This piece joins a robot's elbow to the reducer that rolls its forearm. Datum: the reducer's axis and the elbow's front face; x forward, points as (y, z).

- Elbow: 79 mm wide, z from −82 to +40, upper corners chamfered 11 mm and the chamfers' edges rounded to 8 mm, lower corners rounded to 9 mm. M4 threads at (±30, 30), M3 at (±22, −77.5), screwed from the front. Two 3 mm pins at (−35, −34) and (0, −78), 3 mm proud.
- Reducer, fitted from behind: flange 75 x 7, front at x = 24, a 62 mm pilot ahead of it. Eight M3 screws from behind on 68.5 mm, first at 22.5°.
- Motor pillars, behind: M3 at (29, −27.7), (−24.3, −61.7), (−14.8, −67.2).
- Forearm: turns from x = 34; underside at z = −48.
- Zero gauge: a 3 mm pin from the front at (−24.7, 24.7).

Loads: 56 N m bending, 15 N m roll. Visible; match the elbow. 800 a year.

A 75 mm reducer inside a 79 mm outline leaves little wall. The bore is 75.6 mm, so the sides are 1.7 mm thick, too thin to sand cast soundly. I mill the piece from 6061-T6 plate and paint it.

It is 33 mm deep, which leaves 1 mm to the turning forearm. The reducer goes in from behind against a 9 mm front wall, with its pilot in a 62 mm seat. The eight M3 threads pass right through that wall, and it carries the load.

The lower front is cut to a slope that ends 44 mm under the axis, near the forearm's underside. It removes idle metal and brings the lower screws within easy reach.

The upper M4 screws have 27 mm under their heads and the lower M3 have 2.5 mm, all counterbored. Bending of 56 N m over the 107 mm between the rows is only about 520 N. Two reamed holes take the elbow's pins, and a third the gauge.

CAD program (FreeCAD, mm):

```python
"""J4 housing. The origin lies 61 mm behind the elbow's front face and 20 mm under the reducer's axis."""

import FreeCAD as App
import Part
from FreeCAD import Vector
import math

ELBOW = 20
J4_AT = (0, ELBOW)
LEAD_IN = 0.5
PILOT = 2  # depth to which a reducer's output enters its link
PITCH = {3: 0.5}
CLEAR = {3: 3.4, 4: 4.5}
HEAD = {3: 5.5, 4: 7}
ELBOW_HALF = 39.5
ELBOW_FRONT = 61
COLLAR_FRONT = 94
ELBOW_BOTTOM = -62
ELBOW_TOP = 60
ELBOW_CHAMFER = 11
CHIN_Z = -24
CHIN_T = 3
COLLAR_SCREWS = {4: [(-30, 50), (30, 50)], 3: [(-22, -57.5), (22, -57.5)]}
COLLAR_DOWELS = [(-35, -14), (0, -58)]  # a diamond pin and a round dowel
FORE_BACK = 95

# J4 reducer
REDUCER_OD = 75
REDUCER_FT = 7
REDUCER_PCD = 68.5
REDUCER_N = 8
REDUCER_BODY = 62
REDUCER_OUTZ = 19
J4_FACE = FORE_BACK + PILOT
J4_SEAT = J4_FACE - REDUCER_OUTZ
HOME_D = 3
HOME_DEPTH = 4
HOME = (35, 135)  # radius, angle

# J4 belt
BELT_PITCH = 2
BELT_TEETH = 107
DRIVEN = 60
DRIVER = 46
BELT_ANGLE = 14.2
EARS = [(24.5, -15.8), (-9.5, 37.5), (-15, 28)]  # a driver reaches all three from the elbow's back


def pitch_radius(teeth):
    return teeth * BELT_PITCH / math.tau


def centres():
    """The distance between the pulleys at which the belt is taut."""
    r1, r2, c = pitch_radius(DRIVEN), pitch_radius(DRIVER), 100
    for _ in range(8):
        a = math.asin((r1 - r2) / c)
        c = (BELT_PITCH * BELT_TEETH - r1 * (math.pi + 2 * a) - r2 * (math.pi - 2 * a)) / (2 * math.cos(a))
    return c


def ring(pcd, count, start=0, at=(0, 0)):
    turns = [math.radians(start + 360 * k / count) for k in range(count)]
    return [(at[0] + pcd / 2 * math.cos(t), at[1] + pcd / 2 * math.sin(t)) for t in turns]


def drill(top, floor, where, d):
    """Cylinders along x at points (y, z)."""
    way = Vector(math.copysign(1, floor - top), 0, 0)
    return [Part.makeCylinder(d / 2, abs(floor - top), Vector(top, y, z), way) for y, z in where]


def tap(top, floor, where, d):
    # the core drill goes three pitches deeper
    end = floor + math.copysign(3 * PITCH[d], floor - top)
    return drill(top, floor, where, d) + drill(top, end, where, d - PITCH[d])


def elbow_section(top):
    """Across the elbow, with sharp corners."""
    h, c, low = ELBOW_HALF, ELBOW_CHAMFER, ELBOW_BOTTOM
    outline = [(-h, low), (h, low), (h, top - c), (h - c, top), (c - h, top), (-h, top - c), (-h, low)]
    return Part.Face(Part.makePolygon([Vector(ELBOW_FRONT, y, z) for y, z in outline]))


J4_FLANGE = J4_SEAT + REDUCER_FT
COLLAR_GRIP = {4: 27, 3: 2.5}

housing = elbow_section(ELBOW_TOP).extrude(Vector(COLLAR_FRONT - ELBOW_FRONT, 0, 0))
lower = [e for e in housing.Edges if e.BoundBox.XLength > 1 and e.CenterOfMass.z < 0]
housing = housing.makeFillet(9, lower)
upper = [e for e in housing.Edges if e.BoundBox.XLength > 1 and e.CenterOfMass.z > 0]
housing = housing.makeFillet(8, upper)

chin = Part.Face(Part.makePolygon([
    Vector(ELBOW_FRONT + CHIN_T, -ELBOW_HALF - 1, ELBOW_BOTTOM),
    Vector(COLLAR_FRONT, -ELBOW_HALF - 1, ELBOW_BOTTOM),
    Vector(COLLAR_FRONT, -ELBOW_HALF - 1, CHIN_Z),
    Vector(ELBOW_FRONT + CHIN_T, -ELBOW_HALF - 1, ELBOW_BOTTOM),
])).extrude(Vector(0, 2 * ELBOW_HALF + 2, 0))
housing = housing.cut(chin)

# motor axis and the threads of its plate
angle = math.radians(BELT_ANGLE)
motor_y = centres() * math.sin(angle)
motor_z = ELBOW - centres() * math.cos(angle)
plate_threads = [(motor_y - v, motor_z + u) for u, v in EARS]

cuts = drill(ELBOW_FRONT, J4_FLANGE, [J4_AT], REDUCER_OD + 0.6)
cuts += drill(J4_FLANGE, COLLAR_FRONT + 0.5, [J4_AT], REDUCER_BODY)
cuts.append(Part.makeCone(REDUCER_BODY / 2 + LEAD_IN, REDUCER_BODY / 2, LEAD_IN,
                          Vector(J4_FLANGE, *J4_AT), Vector(1, 0, 0)))
cuts += tap(COLLAR_FRONT, J4_FLANGE - 0.5, ring(REDUCER_PCD, REDUCER_N, 22.5, J4_AT), 3)
cuts += tap(ELBOW_FRONT, ELBOW_FRONT + 7, plate_threads, 3)
cuts += drill(ELBOW_FRONT, ELBOW_FRONT + 4, COLLAR_DOWELS, 3)
cuts += drill(COLLAR_FRONT, COLLAR_FRONT - HOME_DEPTH, ring(2 * HOME[0], 1, HOME[1], J4_AT), HOME_D)
for d, spots in COLLAR_SCREWS.items():
    cuts += drill(ELBOW_FRONT, ELBOW_FRONT + COLLAR_GRIP[d] + 1, spots, CLEAR[d])
    cuts += drill(COLLAR_FRONT, ELBOW_FRONT + COLLAR_GRIP[d], spots, HEAD[d] + 1)

for tool in cuts:
    housing = housing.cut(tool)

result = housing.removeSplitter()
Part.show(result)
```
